At its dock a cleaning robot empties up to 12 litres of dirty water by gravity into a gutter behind it, and this part leads the water there from the drain valve. The valve's socket faces straight down, 300 mm above the floor; it is 25.2 mm wide and 12 mm deep, and grips what is pushed in. The mouth must lie 38 mm to the left of the socket's axis and 120 mm behind it, 159 mm above the floor, and throw the water rearward over a squeegee. A hood covers the mouth, with its inside face 128 mm behind the axis. The tank's floor is 368 mm up. The water carries detergent, hair and grit, and the mouth can be seen from behind. Build rate: 2,000 a year.

Both ends are fixed, and a single bend can join them if it lies in the upright plane through socket and mouth. I use 25.4 mm stainless tube with a 1.2 mm wall, which grips in the 25.2 mm socket and stands up to dirty water and detergent.

From the top there are 38 mm of straight, 12 of them in the socket. Then comes a bend of 55° at a radius of 51 mm, twice the tube's diameter, and 127 mm of straight to the mouth. The last run falls at 35°, so nothing stays in the pipe, and it points the jet rearward. The upper edge of the mouth stays just inside the hood.

With 209 mm of head the water could leave at √(2 × 9.81 × 0.209) = 2 m/s, and the 23 mm bore lets hair through. Both ends are cut square. The pipe is coated black because its mouth shows. The top 12 mm are masked and stay bare: even 0.05 mm of coat a side would add half as much again to the 0.2 mm by which the tube is wider than its socket.

CAD program (build123d, mm):

```python
"""Drain pipe. It spouts rearward from under the hood, over the squeegee, into the dock's gutter or a floor drain.
Heights are from the floor. The socket's axis stands at x 38, y 95; the robot's rear faces -y and its right side +x."""

import math
from build123d import *

Z = Vector(0, 0, 1)
PIPE_WALL = 1.2
DRAIN_D, DRAIN_AT, DRAIN_TOP, DRAIN_MOUTH, DRAIN_BEND = 25.4, (38, 95), 312, Vector(0, -25, 159), (51, 55)  # it ends under the hood; radius, angle


def drain_run():
    """The way to which the drain pipe bends, and its straights before and after the bend."""
    radius, angle = DRAIN_BEND[0], math.radians(DRAIN_BEND[1])
    aside = Vector(DRAIN_MOUTH.X, DRAIN_MOUTH.Y) - Vector(*DRAIN_AT)
    slant = (aside.length - radius * (1 - math.cos(angle))) / math.sin(angle)
    return aside.normalized(), DRAIN_TOP - DRAIN_MOUTH.Z - radius * math.sin(angle) - slant * math.cos(angle), slant


toward, first, slant = drain_run()
radius, angle = DRAIN_BEND
with BuildPart() as pipe:
    with BuildLine(Plane((*DRAIN_AT, DRAIN_TOP), toward, Z.cross(toward))):
        Line((0, 0), (0, first))
        knee = CenterArc((radius, first), radius, 180, -angle)
        PolarLine(knee @ 1, slant, 90 - angle)
    with BuildSketch(Plane((*DRAIN_AT, DRAIN_TOP))):
        Circle(DRAIN_D / 2)
        Circle(DRAIN_D / 2 - PIPE_WALL, mode=Mode.SUBTRACT)
    sweep()

result = pipe.part
```
